Pressing a foot bar turns this shaft, which lowers a cart's feet through a cam and a linkage. Positions are measured along the shaft from its middle.

- It turns by 23° in two plain bushes for a 24 mm shaft, centred at ±95 mm.
- A cam, 10 mm thick, sits at 0. A crank and a collar, 12 mm thick, sit at +82 and −82. Two pedal arms, 12 mm thick, sit at ±174.
- All five have hubs 44 mm across, with a 6 mm cross hole through the middle of their thickness.
- Bushes and inner levers are already in place when the shaft goes in from one side.
- Loads: 2.4 kN upward at the cam; 0.7 kN upward and 50 N m at each pedal arm.
- Needed: 30 a year, for use indoors.

Because the shaft is threaded through bushes and levers from one side, it can have no shoulders. It is a plain 24 mm bar, and the levers are held by cross pins.

Bright C45 bar already has the right surface and diameter for the bushes. It is only faced to 364 mm, given 1 mm chamfers that find the bores, cross drilled and blackened. The ends stand 2 mm outside the pedal arms.

Five 6 mm holes lie at 0, ±82 and ±174 mm, all in one direction, so the levers keep their angles to each other.

The cam's load alone is the worst for bending: 2,400 × 190 / 4 = 114 N m. With the pin hole lying level in the locked position, the section loses little, and the stress is about 86 MPa, far below what C45 bears. A pedal arm's 50 N m puts 50 / 0.024 = 2.1 kN on each shear face of its pin.

The model, in CadQuery:

```python
"""Rear rocker shaft."""

import cadquery as cq

SIDES = (1, -1)
PLATE = 12
FEET = [(0, 150), (295, 800), (-295, 800)]
ROCKER_D = 24
SHOULDER_LENGTH = 10
TIE_X = 71
FOOT_BAR_X = 158
FOOT_BAR_SECTION = (20, 30)

CROSS_PIN = 6
PEDAL_ARM_X, CRANK_X = FOOT_BAR_X + FOOT_BAR_SECTION[0] / 2, TIE_X + (SHOULDER_LENGTH + PLATE) / 2
REAR_PINS_X = [FEET[0][0], CRANK_X, -CRANK_X, *(s * (PEDAL_ARM_X + PLATE / 2) for s in SIDES)]
pins = REAR_PINS_X

half, radius = max(map(abs, pins)) + PLATE / 2 + 2, ROCKER_D / 2
holes = (
    cq.Workplane("YZ")
    .pushPoints([(0, z) for z in pins])
    .circle(CROSS_PIN / 2)
    .extrude(ROCKER_D, both=True)
)
shaft = (
    cq.Workplane("XY")
    .circle(radius)
    .extrude(half, both=True)
    .faces("<Z or >Z")
    .edges()
    .chamfer(1)
    .cut(holes)
)

result = shaft
```
